A robot's base has a spare cable opening in the flat top of its rear box, and this part closes it until a customer needs it. From the middle of the opening, which is 142 mm long and 16 mm wide, six M4 threads lie 13 mm to each side, in rows at the middle and 81 mm toward each end. The flat seat ends 20 mm behind the middle, a wall rises 21 mm ahead of it, and another plate begins 98 mm away at one end. Oil mist and swarf settle on it, and someone may lean a hand on it with 100 N. We need 1,500 a year.

Only a flat cover is asked for, so I cut it by laser from 1.52 mm DC01 sheet, with no bend and no tool to pay for. At 38 × 178 mm it overlaps the opening by 11 mm along the sides and 18 mm at the ends, and stays 1 mm inside the rear edge and 2 mm off the wall. The sheet spans only 16 mm between its supported sides, so a leaning hand doesn't trouble it.

Six 4.5 mm holes give the M4 screws 0.5 mm of play, enough for threads tapped in a casting. The corners have a 4 mm radius. Tumbling takes off the laser's burr, and paint all over keeps rust away, also underneath, where mist can creep in.

The part in CadQuery (millimetres):

```python
"""Spare lid, drawn where it lies on the robot: the origin is on the base's vertical axis, at floor level.

The middle of the opening is at x = -218, y = 41, and the seat at z = 124. x runs ahead, toward the wall, and y along the opening.
"""

import cadquery as cq

CLEAR = {3: 3.4, 4: 4.5, 5: 5.5, 6: 6.6, 8: 9, 10: 11}  # ISO 273 clearance holes


def grid(us, vs):
    return [(u, v) for u in us for v in vs]


LID_T = 1.52
BOX_STEP_Z = 124
SPARE_LID, SPARE_SCREWS = (-237, -199, -48, 130, 4), grid((-231, -205), (-40, 41, 122))

u0, u1, v0, v1, r = SPARE_LID
thickness = LID_T

blank = (
    cq.Workplane("XY", origin=(0, 0, BOX_STEP_Z))
    .moveTo((u0 + u1) / 2, (v0 + v1) / 2)
    .rect(u1 - u0, v1 - v0)
    .extrude(thickness)
    .edges("|Z")
    .fillet(r)
)

result = (
    blank.copyWorkplane(cq.Workplane("XY", origin=(0, 0, BOX_STEP_Z + thickness)))
    .pushPoints(SPARE_SCREWS)
    .hole(CLEAR[4])
)
```
